A model steam engine's cylinder needs its upper end closed, steam-tight but removable for work on the piston.

Measured from the top face of the cylinder's flange:
- Flange: 24 mm diameter, with four M2 tapped holes on a 10 mm radius.
- Bore: 12 mm, continuing up through a neck that ends 1.2 mm above the flange and carries the part.
- Gasket: silicone, 1.5 mm thick when free, 24 mm across with a 15.6 mm bore, lying round the neck.
- Piston: stops 5 mm below the flange face, after an 18 mm stroke.
- Steam hole in the bore's wall: its upper edge is 4 mm below the flange face and must stay open.

Pressure is 1.5 bar at up to 127 °C, or 17 N on the bore. Steam wasted in filling empty space should be kept low. 50 a year are needed.

A flat lid would leave 6.2 mm of empty bore above the piston, a third of the 18 mm stroke, to be filled with steam every turn. So the lid carries a spigot that reaches 4 mm below the flange face. It stops level with the steam hole's edge and leaves the piston 1 mm. At 11.95 mm diameter it also centres the cover.

The disc is 24 mm across, to match the flange, and 2 mm thick. It seats metal to metal on the neck, which fixes the gasket at 1.2 mm, a squeeze of 20%, however hard the screws are turned. Four 2.4 mm holes clear the M2 screws. Steam can creep past the seat as far as the gasket's bore, so the screws share 29 N of steam thrust, about 7 N each. Squeezing the gasket takes far more: at roughly 1 MPa on its 250 mm², some 250 N, or 60 N each. Together that is about 70 N a screw, or 34 MPa on its 2.07 mm², which brass screws bear easily.

It is turned from brass C360 bar, with spigot and seat in one chucking so that they are square. The outer edges are broken by 0.3 mm, and the top has a small centre mark.

The model, in FreeCAD:

```python
"""Top cover."""

import FreeCAD as App
import Part
from FreeCAD import Vector

SLIP = 0.05  # play of the spigot in the bore
EDGE = 0.3  # broken edges
CLEAR = {2: 2.4, 3: 3.4, 4: 4.5}  # clearance holes by screw size, ISO 273 medium
BORE = 12
FLANGE_D = 24
COVER_T = 2
COVER_SCREW_R = 10
CENTRE_MARK_D = 1
GASKET_GAP = 1.2
SPIGOT_L = 4


def make_cover():
    """It seats on the cylinder's neck; z = 0 is the top face of the cylinder's flange."""
    top = GASKET_GAP + COVER_T
    flange_r = FLANGE_D / 2
    spigot_r = (BORE - SLIP) / 2
    profile = Part.makePolygon([
        Vector(0, 0, -SPIGOT_L),
        Vector(spigot_r - EDGE, 0, -SPIGOT_L),
        Vector(spigot_r, 0, -SPIGOT_L + EDGE),
        Vector(spigot_r, 0, GASKET_GAP),
        Vector(flange_r, 0, GASKET_GAP),
        Vector(flange_r, 0, top - EDGE),
        Vector(flange_r - EDGE, 0, top),
        Vector(0, 0, top),
        Vector(0, 0, -SPIGOT_L),
    ])
    cover = Part.Face(profile).revolve(Vector(0, 0, 0), Vector(0, 0, 1), 360)

    hole = Part.makeCylinder(CLEAR[2] / 2, 2 * top, Vector(COVER_SCREW_R, 0, 0))
    holes = [
        hole.rotated(Vector(0, 0, 0), Vector(0, 0, 1), angle)
        for angle in (45, 135, 225, 315)
    ]
    return cover.cut(holes)


centre_mark = Part.makeCone(
    0,
    CENTRE_MARK_D / 2,
    CENTRE_MARK_D / 2,
    Vector(0, 0, GASKET_GAP + COVER_T - CENTRE_MARK_D / 2),
)

result = make_cover().cut(centre_mark)
Part.show(result)
```
